Two hoses run round the turning column of a robot, and an arm must hold both clear of it.

Datum: the column's axis, and the top of a cast pad on the column. The pad is 64 mm wide and 20 mm thick, ends at radius 294 and has two Ø9 through holes at radius 281, 16 mm to each side. Both hose clamps stand upright, with their bases 84 mm above the pad, at radius 368 and 478. Each has a Ø26 foot and an M10 stud 18 mm long, and takes a nut from below.

Count on 100 N downward at each clamp, from the hoses' weight and pull (an estimate). As the column turns, the arm passes over a fixed box whose top is 34 mm below the pad, so nothing may hang lower than that. Weld spatter and oil mist are all around. One per robot, 1,500 a year.

Pad and clamps lie at two heights, so a strip bent twice into a Z joins them in one piece, with no weld. It is laser cut from 5 mm mild steel, bent with 5 mm inside radii, tumbled to take off the edges that could cut a hose, and powder coated.

The strip is 60 mm wide, to suit the pad. It bends most at the pad's edge: 100 × 74 + 100 × 184 = 25,800 N mm on a section of 60 × 5² / 6 = 250 mm³, or 103 MPa. S235 has twice that.

The upright part stands at radius 328 to 333. This leaves about 25 mm beside the inner clamp's nut for a spanner. The strip ends at radius 500, 22 mm past the outer clamp's stud, so the whole foot rests on it. Two Ø9 holes take M8 screws into the pad's holes, and two of Ø11 the studs. The strip itself stays above the pad's face. The screws, M8 × 35, come from below and have their nuts on the strip. Their heads reach 20 + 8 = 28 mm below that face, which leaves 6 mm over the box.

The model, in FreeCAD:

```python
"""Hose arm. z runs up the column's axis and x out along the arm; the pad's top is at z = 346."""

import FreeCAD as App
import Part
from FreeCAD import Vector

CLEAR = {3: 3.4, 4: 4.5, 5: 5.5, 6: 6.6, 8: 9, 10: 11, 12: 13.5, 16: 17.5, 20: 22, 24: 25}
HOSE_PAD_TOP = 346
HOSE_ARM_SCREWS = [(281, -16), (281, 16)]
ARM_SHEET, ARM_BEND = 5, 5  # of the hose arm
HOSE_ARM_TOP, HOSE_ARM_WIDTH, HOSE_ARM_HOLDERS = 430, 60, (368, 478)
HOSE_ARM = [(269, HOSE_PAD_TOP), (333, HOSE_PAD_TOP), (333, HOSE_ARM_TOP - ARM_SHEET), (500, HOSE_ARM_TOP - ARM_SHEET)]  # radius and height along its underside


def outline(corners, y):
    """A face at y from corners (x, z, radius); the rounded corners are square."""
    points = [Vector(x, y, z) for x, z, _ in corners]
    edges = []
    last = points[0]  # the first corner is sharp
    for i in range(1, len(points)):
        p, radius = points[i], corners[i][2]
        if radius:
            back = (points[i - 1] - p).normalize()
            ahead = (points[(i + 1) % len(points)] - p).normalize()
            start, end = p + back * radius, p + ahead * radius
            inward = back + ahead
            middle = p + inward * (radius * (1 - 0.5 ** 0.5))
            edges.append(Part.LineSegment(last, start).toShape())
            edges.append(Part.Arc(start, middle, end).toShape())
            last = end
        else:
            edges.append(Part.LineSegment(last, p).toShape())
            last = p
    edges.append(Part.LineSegment(last, points[0]).toShape())
    return Part.Face(Part.Wire(edges))


def bent_sheet(points, t, radius, y):
    """The edge of a sheet bent up and then out again: the points lie on its underside."""
    (x0, z0), (x1, z1), (x2, z2), (x3, z3) = points
    return outline([
        (x0, z0, 0),
        (x1, z1, radius + t),
        (x2, z2, radius),
        (x3, z3, 0),
        (x3, z3 + t, 0),
        (x2 - t, z2 + t, radius + t),
        (x1 - t, z1 + t, radius),
        (x0, z0 + t, 0),
    ], y)


def bores(points, d, a, b):
    """Upright cylinders from level a to level b."""
    return [Part.makeCylinder(d / 2, b - a, Vector(x, y, a)) for x, y in points]


arm = bent_sheet(HOSE_ARM, ARM_SHEET, ARM_BEND, -HOSE_ARM_WIDTH / 2).extrude(Vector(0, HOSE_ARM_WIDTH, 0))
holes = bores(HOSE_ARM_SCREWS, CLEAR[8], HOSE_PAD_TOP, HOSE_PAD_TOP + ARM_SHEET)
holes += bores([(r, 0) for r in HOSE_ARM_HOLDERS], CLEAR[10], HOSE_ARM_TOP - ARM_SHEET, HOSE_ARM_TOP)
for hole in holes:
    arm = arm.cut(hole)

result = arm
Part.show(result)
```
